- Knob at each end of a bench vise's sliding handle. It stops the handle in the screw's head and is what the hand pulls on.
- Datum: the handle's end face, a flat shoulder 12 mm across.
- From it stands an M8 stud 10 mm long; its first 2 mm are a plain neck.
- The hole that the knob must not enter is 12.5 mm across.
- The hand pulls sideways with 300 N, and the knob knocks against the head whenever the handle drops.
- Smooth to bare hands; fixed with thread locker.
- Two per vise: 8,000 a year.

A ball has no edge to hurt the hand and meets the rim of the hole evenly whichever way the handle is turned. At 20 mm across it is far too large for the 12.5 mm hole.

A flat cut 8 mm from its middle is exactly 12 mm across. It meets the handle's shoulder without a step, and the sideways pull is carried by the seat as well as by the stud.

The M8 thread is 12 mm deep, so the 10 mm stud can't bottom before the flat seats. The drilled hole goes 14 mm deep, to give the tap room, and still leaves nearly 3 mm of steel at the far side.

With 8,000 a year, the ball is cold headed from C10C, which wastes little steel. It is then drilled, tapped, tumbled smooth and nickel plated.

The model, in FreeCAD:

```python
"""Ball end."""

import FreeCAD as App
import Part
from FreeCAD import Vector
from math import asin, degrees, radians, sqrt, tan

HANDLE_D = 12
BALL_D = 20
BALL_SEAT = sqrt(BALL_D**2 - HANDLE_D**2) / 2
STUD_D = 8
BALL_TAP, BALL_DRILL = (STUD_D, 12), (6.8, 14)  # diameter and depth

DOWN = Vector(0, 0, -1)


def blind_hole(*steps):
    """Steps of (diameter, depth): a thread, if any, then the drilled hole, which ends in a 140 degree point."""
    parts = []
    top = 0
    for d, depth in steps:
        parts.append(Part.makeCylinder(d / 2, depth - top, Vector(0, 0, -top), DOWN))
        top = depth
    parts.append(Part.makeCone(d / 2, 0, d / 2 * tan(radians(20)), Vector(0, 0, -depth), DOWN))
    return parts[0].multiFuse(parts[1:])


ball = Part.makeSphere(
    BALL_D / 2,
    Vector(0, 0, -BALL_SEAT),
    Vector(0, 0, 1),
    -90,
    degrees(asin(BALL_SEAT / (BALL_D / 2))),
    360,
).cut(blind_hole(BALL_TAP, BALL_DRILL))

result = ball
Part.show(result)
```
